Under the rear edge of a disinfection robot, this bracket holds the coupling through which crews empty its peroxide. With the coupling's upright axis and the base plate's underside as datum, the plate has two M4 threads 27.5 mm to one side, 13 mm apart, and an 8 mm tube comes down on the axis through a grommet that stands 2 mm below the plate; a motor block begins 40 mm to that same side, the motor sticks out of it and runs past 15 mm in front of the axis, and the floor is 70 mm down. The coupling has an M16 shank that rises 16 mm above its seat, a nut 20 mm across flats, and a body that reaches 20 mm below, where a hose is pushed in level from the robot's rear, square to the screws' side, 12 mm under the seat, with up to 50 N. Twenty a year are built, and drips of 6% peroxide will wet it.

Two level faces at different heights make a Z: one strip, laser-cut, with two bends. Peroxide drips on it, so it is 2 mm stainless, with no coating to chip.

The seat hangs 26 mm below the plate. That leaves 8 mm between shank and grommet for pushing the tube in, and 24 mm between the coupling and the floor. The upright web stands 16 mm from the axis, so the nut's corners turn with about 4 mm to spare. The foot ends at 34 mm, 6 short of the motor block. The strip is 26 mm wide, so its front edge, 13 mm from the axis, clears the motor by 2 mm.

The hose's 50 N twists the foot: 50 × 37 = 1,850 N mm on a 26 by 2 mm strip gives about 53 MPa of shear, less than half of what the steel bears before it yields. The 16.5 mm hole keeps 4.75 mm of metal at each side.

The part in FreeCAD (millimetres):

```python
"""Drain hanger. The coupling's axis is z, and z = 0 is the seat's underside, 26 below the base plate's; x points to the screws, and y to the robot's rear."""

import FreeCAD as App
import Part
from FreeCAD import Vector

SIDES = (1, -1)  # toward the robot's rear (+y) and front: one screw each
CLEAR = {2: 2.4, 2.5: 2.9, 3: 3.4, 4: 4.5, 5: 5.5, 6: 6.6, 8: 8.4}  # clearance holes
COUPLING_THREAD = 16
HANGER_T, HANGER_R, HANGER_W, HANGER_H, HANGER_WEB, HANGER_REACH = 2, 2, 26, 26, 17, 34  # the coupling's bracket, about its axis
HANGER_HOLE, HANGER_SCREWS = COUPLING_THREAD + 0.5, [(27.5, s * 6.5) for s in SIDES]


def fillet_corners(shape, corners, r):
    """Round the edges along y that pass through the given (x, z) corners."""
    edges = [
        e for e in shape.Edges
        if any(e.CenterOfMass.isEqual(Vector(x, 0, z), 1e-4) for x, z in corners)
    ]
    return shape.makeFillet(r, edges)


def drill(shape, points, d):
    """Holes through the piece, along z."""
    holes = [Part.makeCylinder(d / 2, HANGER_H + 2, Vector(x, y, -1)) for x, y in points]
    return shape.cut(holes)


# The section of the bent strip, with sharp corners
left, right = HANGER_WEB - HANGER_T / 2, HANGER_WEB + HANGER_T / 2
points = [
    (-HANGER_W / 2, 0),
    (right, 0),
    (right, HANGER_H - HANGER_T),
    (HANGER_REACH, HANGER_H - HANGER_T),
    (HANGER_REACH, HANGER_H),
    (left, HANGER_H),
    (left, HANGER_T),
    (-HANGER_W / 2, HANGER_T),
]
section = Part.makePolygon([Vector(x, -HANGER_W / 2, z) for x, z in points + points[:1]])
hanger = Part.Face(section).extrude(Vector(0, HANGER_W, 0))

# The bends: inside, then outside
hanger = fillet_corners(hanger, [(left, HANGER_T), (right, HANGER_H - HANGER_T)], HANGER_R)
hanger = fillet_corners(hanger, [(right, 0), (left, HANGER_H)], HANGER_R + HANGER_T)

hanger = drill(hanger, [(0, 0)], HANGER_HOLE)
hanger = drill(hanger, HANGER_SCREWS, CLEAR[4])

result = hanger
Part.show(result)
```
